- Holds a propeller duct on the tail of an underwater vehicle, ahead of the blades.
- Datum: the hull's rear face, aft positive; clocks from the top, growing toward port.
- Hull: 44 mm diameter at the face, with five M2.5 threads on a 36 mm circle, every 72° from 4°.
- A can's flange, 41 mm across and 4 mm thick, lies on that face. The same screws pass through it. Behind it the can is 30 mm across.
- Propeller: its hub, 40 mm across, starts at 17 mm and its blades at about 19 mm. It has three blades and is 95 mm in diameter.
- Duct: bore 109.1 mm from 8 to 17.2 mm, then 102 mm; 116 mm outside in front. Six radial M2.5 screws at 12.5 mm, every 60° from 45°.
- Load: up to 170 N along the axis on the duct.
- Sea water; the can is titanium, so no bare face of a less noble metal may touch it.
- Batch total 120 a year.

Thin struts between a hub and a ring would waste most of a billet, so the piece is investment cast in A356. Only the hub's inside and ends, the duct's seat and the holes are machined. Paint all over keeps it from the titanium, and the recess for the can's flange is 0.06 mm larger on the radius to leave room for it.

Five struts against three blades mean that two blades never pass struts together. Each is an ellipse 3.6 mm thick, 14 mm long at the hub and 12 at the ring. With 34 N each over 29 mm, the root bends to 986 / 69 = 14 MPa. Fillets of 1.5 mm help the metal flow and ease that corner.

The struts stand midway between the hub's five screws, which keeps the screw recesses clear. The ring's front is a round lip, 7 mm thick, and its 102 mm inside runs on into the duct.

CAD program (CadQuery, mm):

```python
"""Strut ring. Z points aft and is 396 at the hull's rear face; X points to the top (clock 0), Y to port."""

import math
import cadquery as cq

NECK_R = 22
HOUSING_END = 396
CLEARANCE = {2.5: 2.9, 3: 3.4, 4: 4.5}
FIT = 0.03
PAINT = 0.06
CAN_FLANGE_R = 20.5
CAN_FLANGE = 400
CAN_SCREW_R, CAN_SCREW_SEAT = 18, 406
STRUT_CLOCKS, STRUT_CHORDS, STRUT_T, STRUT_ROOT, STRUT_SWEEP = range(40, 360, 72), (14, 12), 3.6, 403.6, 5.5
STRUT_BLEND = 1.5
CAN_CLOCKS = range(4, 360, 72)
STRUT_HUB_END, INLET_R, DUCT_R, DUCT_FRONT, DUCT_SEAT_R, DUCT_SEAT_END = 412, 51, 58, 404, 54.5, 413
DUCT_SCREWS = 408.5
DUCT_CLOCKS = range(45, 360, 60)


def polar(r, clock):
    return r * math.cos(math.radians(clock)), r * math.sin(math.radians(clock))


STRUT_HUB_IN = [(CAN_FLANGE_R + 0.4, HOUSING_END + 0.1), (CAN_FLANGE_R + PAINT, HOUSING_END + 0.4), (CAN_FLANGE_R + PAINT, CAN_FLANGE), (15.3, CAN_FLANGE),
                (15.3, CAN_SCREW_SEAT), (16.2, CAN_SCREW_SEAT), (16.2, STRUT_HUB_END)]
DUCT_SEAT = [(DUCT_R, DUCT_FRONT), (DUCT_SEAT_R - FIT, DUCT_FRONT), (DUCT_SEAT_R - FIT, DUCT_SEAT_END - 0.5), (DUCT_SEAT_R - 0.5, DUCT_SEAT_END)]


def radial(r, clocks, z):
    """Places round the hull, looking outward, with X aft."""
    return [cq.Plane(origin=(*polar(r, a), z), xDir=(0, 0, 1), normal=(*polar(1, a), 0)) for a in clocks]


def strut_station(r):
    return STRUT_ROOT + (r - NECK_R) * math.tan(math.radians(STRUT_SWEEP))


def roots(part, *radii):
    """The edges where struts meet the round faces of these radii."""
    def at_root(e):
        middle = e.positionAt(0.5)
        return e.geomType() not in ("CIRCLE", "LINE") and any(abs(math.hypot(middle.x, middle.y) - r) < 1 for r in radii)

    return part.edges().filter(at_root)


def make_strut_casting():
    """Hub, struts and inlet ring."""
    nose = (DUCT_R - INLET_R) / 2
    front = DUCT_FRONT - 0.25
    hub = (
        cq.Workplane("XY", origin=(0, 0, HOUSING_END + 0.1))
        .circle(NECK_R)
        .extrude(STRUT_HUB_END - HOUSING_END - 0.1)
    )
    ring = (
        cq.Workplane("XZ")
        .moveTo(INLET_R, front)
        .threePointArc((INLET_R + nose, front - nose), (DUCT_R, front))
        .polyline([*DUCT_SEAT, (INLET_R, DUCT_SEAT_END)], includeCurrent=True)
        .close()
        .revolve(360, (0, 0, 0), (0, 1, 0))
    )
    part = hub.union(ring)

    r_in, r_out = NECK_R - 1, INLET_R + 2.2
    for plane in radial(r_in, STRUT_CLOCKS, strut_station(r_in)):
        strut = (
            cq.Workplane(plane)
            .ellipse(STRUT_CHORDS[0] / 2, STRUT_T / 2)
            .workplane(offset=r_out - r_in)
            .center(strut_station(r_out) - strut_station(r_in), 0)
            .ellipse(STRUT_CHORDS[1] / 2, STRUT_T / 2)
            .loft()
        )
        part = part.union(strut)
    return roots(part, NECK_R, INLET_R).fillet(STRUT_BLEND)


hub_bore = (
    cq.Workplane("XZ")
    .polyline([*STRUT_HUB_IN, (0, STRUT_HUB_END), (0, HOUSING_END + 0.1)])
    .close()
    .revolve(360, (0, 0, 0), (0, 1, 0))
)

can_screws = [polar(CAN_SCREW_R, a) for a in CAN_CLOCKS]
can_heads = (
    cq.Workplane("XY", origin=(0, 0, CAN_SCREW_SEAT))
    .pushPoints(can_screws)
    .circle(5 / 2)
    .extrude(STRUT_HUB_END - CAN_SCREW_SEAT)
)
can_holes = (
    cq.Workplane("XY", origin=(0, 0, CAN_FLANGE))
    .pushPoints(can_screws)
    .circle(CLEARANCE[2.5] / 2)
    .extrude(CAN_SCREW_SEAT - CAN_FLANGE)
)

part = make_strut_casting().cut(hub_bore).cut(can_heads).cut(can_holes)
for plane in radial(DUCT_SEAT_R, DUCT_CLOCKS, DUCT_SCREWS):
    part = part.cut(cq.Workplane(plane).circle(2.5 / 2).extrude(-(DUCT_SEAT_R - INLET_R + 0.2)))

result = part
```
